A cable terminal needs a frame that takes the screw's thrust, so that none of it reaches the plastic case. Across its floor lies a copper tongue 1.2 mm thick and 6 mm wide; above that it must admit a conductor 6.6 mm across, with 0.3 mm to spare, and then the 0.5 mm foot of a pressure stirrup. An M4 screw comes through the roof, 0.4 mm to one side of the mid-plane, and at 2.9 N m pushes with about 3.8 kN. The pocket in the case is 9.4 mm wide, 8.6 mm long along the cable and 12.3 mm high. With 300,000 needed a year for a low-cost indoor switch, the price of each one counts.

A frame cut from bar would take machining time 300,000 times a year. I fold this one from 1.2 mm strip in a progressive die.

Inside it is 6.9 mm wide and 8.6 mm high: tongue, cable and stirrup foot. The ends of the strip lap over each other as a double roof, so the thread runs through 2.4 mm of steel, about 3.4 turns, where one layer would give 1.7. A tab on the inner roof locks into a window in the opposite wall and closes the ring.

That wall has the smallest section in tension. It takes about 2.1 kN on 5.6 x 1.2 mm, some 310 MPa, more than soft DC01 carries. The roof is worse off, because it bends. The walls pull with 1.9 kN on average, some 2.9 mm from where the thread pushes, which makes 5.5 N m. Even if the corners take half of that, the two layers, 4.4 mm wide beside the 4 mm hole, see some 1,300 MPa at their surfaces. The cage is therefore carbonitrided, then tempered to 45 HRC so that the window's corners can stretch a little without cracking. Zinc plating and baking follow. Steel of 45 HRC begins to yield at about 1,300 MPa, so the roof has no margin. Before the die is made, the cage needs a torque test with dry threads and with oiled ones, which push harder at the same torque. If the roof bows, thicker strip is no way out: 1.5 mm would need a pocket 10 mm wide and 13.2 mm high, and the case has no room for that. The frame must then be cut from bar after all, and hardened to the same 45 HRC. Its solid roof, 2.4 mm thick, is twice as strong in bending as two loose layers and fits the pocket, but each frame costs the machining time.

The part in CadQuery (millimetres):

```python
"""Terminal cage."""

import cadquery as cq

OPENING = 6.9
CAGE_T, CAGE_R, CAGE_L, LAP_GAP, LAP_CORNER, LOCK_W, LOCK_GAP, LOCK_DEPTH = 1.2, 0.6, 8.4, 0.04, 1.2, 2.2, 0.3, 1.45
CAGE_W = OPENING + 2 * CAGE_T
SCREW_ASIDE = 0.4
TONGUE_T = 1.2
SILL = CAGE_T + TONGUE_T
LINTEL = SILL + OPENING
STIRRUP_T = 0.5
ROOF = LINTEL + STIRRUP_T
CAGE_H = ROOF + 2 * CAGE_T + LAP_GAP
THREAD = 4

CAGE_SIDE = (CAGE_W - CAGE_T) / 2
BEND = CAGE_R + CAGE_T / 2  # bend radius of the strip's centre line
CAGE_START = (BEND - CAGE_SIDE, ROOF + CAGE_T / 2)

cage_line = (
    cq.Workplane("XY")
    .moveTo(*CAGE_START)
    .hLineTo(CAGE_SIDE - BEND)
    .tangentArcPoint((BEND, -BEND))
    .vLineTo(CAGE_T / 2 + BEND)
    .tangentArcPoint((-BEND, -BEND))
    .hLineTo(BEND - CAGE_SIDE)
    .tangentArcPoint((-BEND, BEND))
    .vLineTo(CAGE_H - CAGE_T / 2 - BEND)
    .tangentArcPoint((BEND, BEND))
    .hLineTo(CAGE_W / 2)
)

cage = (
    cq.Workplane("YZ", origin=(*CAGE_START, 0))
    .rect(CAGE_T, CAGE_L)
    .sweep(cage_line)
    .edges("|Y")
    .edges(">Y")
    .chamfer(LAP_CORNER)
)

# the inner roof's tab locks in a window of the lap
window = cq.Workplane("XY", origin=(-CAGE_W / 2, ROOF - LOCK_GAP, 0)).box(
    LOCK_DEPTH, 3, LOCK_W + 2 * LOCK_GAP, centered=(False, False, True)
)
tab = cq.Workplane("XY", origin=(-CAGE_W / 2, ROOF, 0)).box(2, CAGE_T, LOCK_W, centered=(False, False, True))
cage = cage.cut(window).union(tab)

# tapped through both laps, without a drawn collar
thread = cq.Workplane("XZ", origin=(-SCREW_ASIDE, CAGE_H, 0)).circle(THREAD / 2).extrude(3)

result = cage.cut(thread)
```
